Two gripper jaws slide side by side in opposite directions, and a lever between them must keep their travel equal. Positions are from its pivot.

- Pivot: a fixed upright pin, 2.52 mm in diameter.
- Each jaw carries a hardened pin of 2.6 mm. The two pins move on parallel straight lines, 4 mm to either side of the pivot, from 1.25 mm before it to 1.25 mm past it.
- Room: a round recess 11.2 mm across. From its floor to the jaws above is 1.8 mm, and the pins reach down to 0.2 mm above the floor.
- Load: 23 N along the travel at each pin, for 2 million cycles.
- The jaws are lowered onto it from above.
- 3,000 a year, at low cost.

A flat piece with a fork at each end does the job without gear teeth. It is laser-cut from hardened spring steel strip; then the bore is reamed and the forks are milled to size.

The pins' distance from the pivot changes from 4.0 mm at mid-travel to √(4² + 1.25²) = 4.19 mm at the ends, so the forks are open slots. Their round ends are centred at 3.7 mm, so the pins stay 0.3 mm off the bottom. The prongs end on a 10.4 mm circle, 0.4 mm inside the recess. Slots of 2.64 mm give the pins 0.04 mm of play, and so does the 2.56 mm bore on its pivot.

At 1.5 mm thick the lever keeps 0.3 mm below the jaws. Bending is no concern: square to the fork the pin presses with 24 N, and the worst section, beside the slot's round end, is 1.1 mm wide and 1.04 mm from the pin's centre. That gives 24 × 1.04 / 0.30 = 83 MPa. The hardness is for the line contact with the pins.

CAD program (build123d, mm):

```python
"""Lever. Lies on z = 0, about its pivot, with the forks along x."""

from build123d import *

PIN_PRESS = 0.02  # pivots and jaw pins over their holes: twice the H7 tolerance
PIN_PLAY = 0.04  # of the lever on its pivot, and of the jaw pins in its forks
LEVER_ARM = 4  # from the pivot to each jaw pin's line of travel
LEVER_D = 10.4  # over the prongs
LEVER_W = 4.6
LEVER_T = 1.5
FORK_ROOT = 3.7  # from the pivot to the centre of a fork's round end
PIVOT_D = 2.5  # the hole that the pivot is pressed into, reamed H7
JAW_PIN_D = 2.6  # of the end that runs in the fork
FORK_W = JAW_PIN_D + PIN_PLAY
PIVOT_RUN_D = PIVOT_D + PIN_PRESS + PIN_PLAY

with BuildPart() as lever:
    with BuildSketch():
        Circle(LEVER_D / 2)
        Rectangle(2 * LEVER_D, LEVER_W, mode=Mode.INTERSECT)
        with PolarLocations(FORK_ROOT + LEVER_ARM / 2, 2):
            SlotCenterToCenter(LEVER_ARM, FORK_W, mode=Mode.SUBTRACT)
        Circle(PIVOT_RUN_D / 2, mode=Mode.SUBTRACT)
    extrude(amount=LEVER_T)

result = lever.part
```
